- Inboard half of the case round a rubber drive track on a window robot.
- Datum: midpoint between the track's axles, 24 mm off the glass; x along the track, y away from the glass, z outboard.
- Two 4 mm axles at x = ±28.95, ends at z = ±10. Their pulleys' bushes end at z = ±6.
- Belt: 18 mm wide, 24 mm outer radius round each axle, 15 N tension.
- The outboard half meets it at z = 5 with a 1.6 mm lip. Its 2.9 mm screws come from outboard at (±45.5, 25) and (0, 5), the last through its cheek, whose inner face is at z = 9.7.
- Robot floor: opening 110 × 24 mm, foam round it compressed to y = −6.75. Screw posts at x = ±63 end at y = 0.
- Ribs stand at z = −15.7 and x = ±60, the latter only below y = −0.5.
- Each post pulls toward the glass with 16 N. The inside is 3 kPa below the air outside.
- Wet; 60,000 a year.

The frame must hold both axles in line, seal on foam and pass the floor's pull to the track. It is injection moulded in PC-ABS, which is tougher than plain ABS for the thin ears and screw lugs.

The case follows the belt at a radius of 28 mm, with 2.5 mm walls and a 2 mm cheek at z = −9.7. Blind seats in 9 mm bosses take the axles. They narrow from 4.08 to 4.0 mm and leave 0.3 mm to the bushes. Below the floor the cheek carries on beside each pulley to 2 mm off the glass.

A flange 118 mm long, reaching to z = −15, presses the foam and stays inside the ribs. A step round the mouth takes the other half's lip.

Two lugs and a post between the belt's runs take the case screws. Two 3 mm ears rest on the floor's posts. Their screw slots open toward the split, so the mould needs no side cores.

CAD program (CadQuery, mm):

```python
"""Track frame."""

import math
import cadquery as cq

DRAFT = 1.0
RIB_DRAFT = 0.6
SHUT_OFF = 4  # the lean of edges at which a mould's halves shut on each other
INSIDE_ROUND = 0.7
PILOT = 2.4
CLEAR = 3.2
BOSS = 6.2
GASKET_T = 2
FLOOR_TOP = 16
AXLE_Z = 24
BELT_PITCH = 5
BELT_TEETH = 50
PULLEY_TEETH = 27
BELT_X, BELT_STRETCH = (BELT_TEETH - PULLEY_TEETH) * BELT_PITCH / 4, 0.2  # stretched by 0.3%, its cords pull with 15 N
AXLE_X = BELT_X + BELT_STRETCH
AXLE_D = 4
BUSH_L = 12
CHEEK_IN, CHEEK_OUT, CHEEK_R, SPLIT, CASE_R, CASE_WALL, LAP = 9.7, 11.7, 22, 5, 28, 2.5, 1.6
SOLE_SQUEEZE = 0.75  # the suction draws the floor 0.25 off the sole
SOLE = FLOOR_TOP + GASKET_T - SOLE_SQUEEZE - AXLE_Z
FLANGE = (59, 15)
TRACK_EAR_X, TRACK_EAR_T = 63, 3
CASE_SCREWS, LUG_END = [(-45.5, 25), (0, 5), (45.5, 25)], -8


def pegs(places, d, z0, z1, draft=DRAFT):
    """Round posts, d across at z0, narrowing by their draft toward z1."""
    height = abs(z1 - z0)
    cone = cq.Solid.makeCone(
        d / 2,
        d / 2 - height * math.tan(math.radians(draft)),
        height,
        cq.Vector(0, 0, z0),
        cq.Vector(0, 0, z1 - z0),
    )
    return cq.Workplane("XY").pushPoints(places).eachpoint(lambda loc: cone.moved(loc))


def pilot(body, places, z0, z1, d=PILOT):
    """Cored holes for screws that form their own thread, with a lead-in."""
    body = body.cut(pegs(places, d, z0, z1, RIB_DRAFT))
    return body.cut(pegs(places, d + 0.6, z0, z0 + math.copysign(0.4, z1 - z0), 40))


AXLES = [(-AXLE_X, 0), (AXLE_X, 0)]
split_plane = cq.Workplane("XY", origin=(0, 0, SPLIT))


def case_outline(wall, low=SOLE):
    """The case's outline at the split, set in by wall."""
    r = CASE_R - wall
    return (
        split_plane.moveTo(-AXLE_X - r, low)
        .lineTo(AXLE_X + r, low)
        .lineTo(AXLE_X + r, 0)
        .tangentArcPoint((AXLE_X, r), relative=False)
        .lineTo(-AXLE_X, r)
        .tangentArcPoint((-AXLE_X - r, 0), relative=False)
        .close()
    )


# One half of the track's case, from the split to its cheek, with sole flange and axle seats
room = (
    case_outline(CASE_WALL, -15)
    .extrude(-(SPLIT + CHEEK_IN), taper=RIB_DRAFT)
    .faces("<Z")
    .edges()
    .fillet(INSIDE_ROUND)
)
flange = (
    split_plane.center(0, SOLE + 2.3 / 2)
    .rect(2 * FLANGE[0], 2.3)
    .extrude(-(SPLIT + FLANGE[1]), taper=RIB_DRAFT / 1.2)
)
cheeks = (
    cq.Workplane("XY", origin=(0, 0, -CHEEK_OUT))
    .pushPoints(AXLES)
    .circle(CHEEK_R)
    .extrude(CHEEK_OUT - CHEEK_IN)
    .intersect(
        cq.Workplane("XY", origin=(0, -30, -CHEEK_OUT - 1))
        .box(120, SOLE + 1 + 30, 5, centered=(True, False, False))
    )
)
seat = -(BUSH_L / 2 + 0.3)
frame = (
    case_outline(0)
    .extrude(-(SPLIT + CHEEK_OUT), taper=RIB_DRAFT)
    .union(flange)
    .cut(room)
    .union(cheeks)
    .union(pegs(AXLES, 9, -CHEEK_IN, seat))
    .cut(pegs(AXLES, AXLE_D + 0.08, seat, -(CHEEK_IN + 0.5), RIB_DRAFT))
    .cut(pegs(AXLES, AXLE_D + 1.5, seat, -(BUSH_L / 2 + 1.1), 43))
)

# Screw lugs and the middle boss
frame = frame.union(pegs(CASE_SCREWS[::2], BOSS + 1, SPLIT, LUG_END, RIB_DRAFT))
frame = frame.union(pegs(CASE_SCREWS[1:2], BOSS + 0.5, -CHEEK_IN, CHEEK_IN, RIB_DRAFT))


def inside_corner(edge):
    """The feet of the bosses, the ends of the axle holes and the flange's root on the cheek."""
    middle = edge.Center()
    if edge.geomType() == "CIRCLE":
        return edge.radius() < 5 and middle.z < -CHEEK_IN + 0.01
    return (
        edge.geomType() == "LINE"
        and edge.Length() > 2 * AXLE_X
        and abs(middle.z + CHEEK_OUT) < 0.01
        and SOLE + 1 < middle.y < 0
    )


frame = frame.edges().filter(inside_corner).fillet(INSIDE_ROUND)

frame = pilot(frame, CASE_SCREWS[::2], SPLIT, LUG_END)
frame = pilot(frame, CASE_SCREWS[1:2], CHEEK_IN, -1)
frame = frame.cut(pegs(CASE_SCREWS[1:2], 3, -CHEEK_OUT, -2.6, RIB_DRAFT))

# The lap's groove along the inside of the wall
lap = (
    case_outline(CASE_WALL / 2 - 0.05, -15)
    .extrude(-(LAP + 0.1), taper=RIB_DRAFT)
    .cut(case_outline(CASE_WALL + 1, -12).extrude(-(LAP + 0.1)))
)
frame = frame.cut(lap)

# Slotted ears for the chassis screws
ear_in, ear_out = AXLE_X + CASE_R - 1, TRACK_EAR_X + 4
ears = (
    split_plane.pushPoints([(m * (ear_in + ear_out) / 2, TRACK_EAR_T / 2) for m in (1, -1)])
    .rect(ear_out - ear_in, TRACK_EAR_T + 0.1)
    .extrude(-(SPLIT + 5), taper=RIB_DRAFT)
)
frame = frame.union(ears)

# The way of each chassis screw through its ear, open toward the split
top = CLEAR / 2 + (SPLIT + CLEAR / 2) * math.tan(math.radians(SHUT_OFF))
slot = (
    cq.Workplane("XZ", origin=(0, -2, 0))
    .polyline([(-top, SPLIT), (-CLEAR / 2, -CLEAR / 2), (CLEAR / 2, -CLEAR / 2), (top, SPLIT)])
    .close()
    .extrude(-(TRACK_EAR_T + 4))
    .edges("|Y and <Z")
    .fillet(1.5)
)
for m in (1, -1):
    frame = frame.cut(slot.translate((m * TRACK_EAR_X, 0, 0)))

# The open side of the frame, whose bevelled edges lean
half = AXLE_X + CASE_R - CASE_WALL + 0.5
depth = SPLIT + CHEEK_IN
mouth = (
    split_plane.polyline([
        (half, -CASE_R),
        (half, SOLE + 0.2),
        (half - 1.8, SOLE + 1.2),
        (-half + 1.8, SOLE + 1.2),
        (-half, SOLE + 0.2),
        (-half, -CASE_R),
    ])
    .close()
    .offset2D(depth * math.tan(math.radians(SHUT_OFF)), "intersection")
    .extrude(-depth, taper=SHUT_OFF)
)
frame = frame.cut(mouth)

result = frame
```
